- Joins a bunch of feathers to the tail of a cat toy car. The owner changes it by hand, without tools.
- Tail: a ring of soft, rubbery cord 3 mm thick, with an opening 14.8 mm across. The cap hangs on it, swings and slides round it, and must not drop off as the tail whips.
- Feathers: twelve plumes, 0.08 g each, glued in. Their quills form a bundle 6.4 mm across and 11 mm long.
- The whole lure weighs 3 g at most.
- A cat bites and claws it: no sharp edges.
- 200,000 a year, used indoors.

The cap has to open for the cord and close again, so I mould it in nylon, which is tough and springy.

It is a round-nosed barrel 9 mm across and 23 mm long. Both sides are scooped away toward the nose, which leaves a loop 2.8 mm thick that tilts freely in the ring. The eye is 5.6 mm wide, and 5.4 mm at the split's beads, so the cord has at least 2.4 mm to spare.

One limb is split by 1 mm, a third of the cord. Each end is a round bead 2.1 mm thick, so a pushed cord wedges them apart, while a swinging one should stay in. Both are to be tested.

A cat bites the split too. A plain cut would leave the edges round its two ends with no radius, and some slightly sharper than square. The beads bury these edges: they stand 0.2 to 0.7 mm proud of the limb, and their own edges are rounded by 0.6 mm.

The quills sit in a blind bore, 6.4 mm across and 11.2 mm deep. About 1.3 mm of floor keeps the glue out of the eye. The mould parts in the loop's plane, and a slide forms the bore.

The part in build123d (millimetres):

```python
"""Lure cap. A round-nosed barrel, scooped from both sides into a loop. Z runs from the ring's cord down the cap; the loop lies in the XZ plane."""

import math
from build123d import *

DRAFT = 0.7
LURE_R = 4.5
LURE_TO = 20
LOOP_R, LOOP_FROM, LOOP_TO, LOOP_W, LOOP_EDGE, SCOOP_TO = 2.8, -1.65, 7.5, 2.8, 0.5, 9.5
SPLIT_Z, SPLIT_W = 2.9, 1  # the loop is sprung over the ring here
BEAD_D, BEAD_L, BEAD_EDGE = 2.1, (4, 5.2), 0.6  # the split's ends; the limb is wider toward the barrel, and so is its bead
QUILL_R, QUILL_L = 3.2, 11.2


def post(at, d, z0, z1, draft=DRAFT):
    """A round boss or hole, d across at z0, that widens toward z1."""
    tip = Plane((*at, z0), z_dir=(0, 0, z1 - z0))
    if not draft:
        return Solid.make_cylinder(d / 2, abs(z1 - z0), tip)
    return Solid.make_cone(d / 2, d / 2 + abs(z1 - z0) * math.tan(math.radians(draft)), abs(z1 - z0), tip)


def quill_bore(beyond=0):
    """The quills' blind seat."""
    return post((0, 0), 2 * QUILL_R, LURE_TO - QUILL_L, LURE_TO + beyond)


def split_bead(side, length):
    """The bead on the split's end toward the nose (-1) or the barrel (1); it lies along Y."""
    with BuildPart() as p:
        Cylinder(BEAD_D / 2, length, rotation=(90, 0, 0))
        fillet(p.edges().filter_by(GeomType.CIRCLE), BEAD_EDGE)
    return p.part.moved(Pos(-(LURE_R + LOOP_R) / 2, 0, SPLIT_Z + side * (SPLIT_W + BEAD_D) / 2))


nose = LOOP_FROM + LOOP_R
with BuildPart() as p:
    with BuildSketch(Plane.XY.offset(nose)):
        Circle(LURE_R)
    extrude(amount=LURE_TO - nose)
    with BuildSketch(Plane.XY.offset(nose)):
        Circle(LURE_R)
        split(bisect_by=Plane.YZ)
    revolve(axis=Axis((0, 0, nose), (0, 1, 0)), revolution_arc=180)
    fillet(p.edges().sort_by(Axis.Z)[-1], LOOP_EDGE)
    with BuildSketch(Plane.YZ):
        with BuildLine():
            flank = Bezier((LOOP_W / 2, nose - LURE_R - 1), (LOOP_W / 2, nose + LOOP_R), (LURE_R + 1, SCOOP_TO + 1.5), weights=[1, 2, 1])
            Polyline(flank @ 1, (LURE_R + 1, nose - LURE_R - 1), flank @ 0)
        make_face()
        mirror(about=Plane.YZ)
    extrude(amount=2 * LURE_R, both=True, mode=Mode.SUBTRACT)
    with BuildSketch(Plane.XZ):
        with Locations((0, (LOOP_FROM + LOOP_TO) / 2)):
            SlotOverall(LOOP_TO - LOOP_FROM, 2 * LOOP_R, rotation=90)
    extrude(amount=LURE_R, both=True, taper=-2, mode=Mode.SUBTRACT)
    fillet([e for e in p.edges() if abs(e.center().Y) > LOOP_W / 4 and e.center().Z < SCOOP_TO + 1 and e.length > 1], LOOP_EDGE)
    # The limb is cut back to the beads' middles, so that they bury the cut's edges; the ring's cord wedges them apart
    with Locations((-(LURE_R + LOOP_R) / 2, 0, SPLIT_Z)):
        Box(3, 2 * LURE_R, SPLIT_W + BEAD_D, mode=Mode.SUBTRACT)
    add([split_bead(side, length) for side, length in zip((-1, 1), BEAD_L)])
    add(quill_bore(), mode=Mode.SUBTRACT)

result = p.part
```
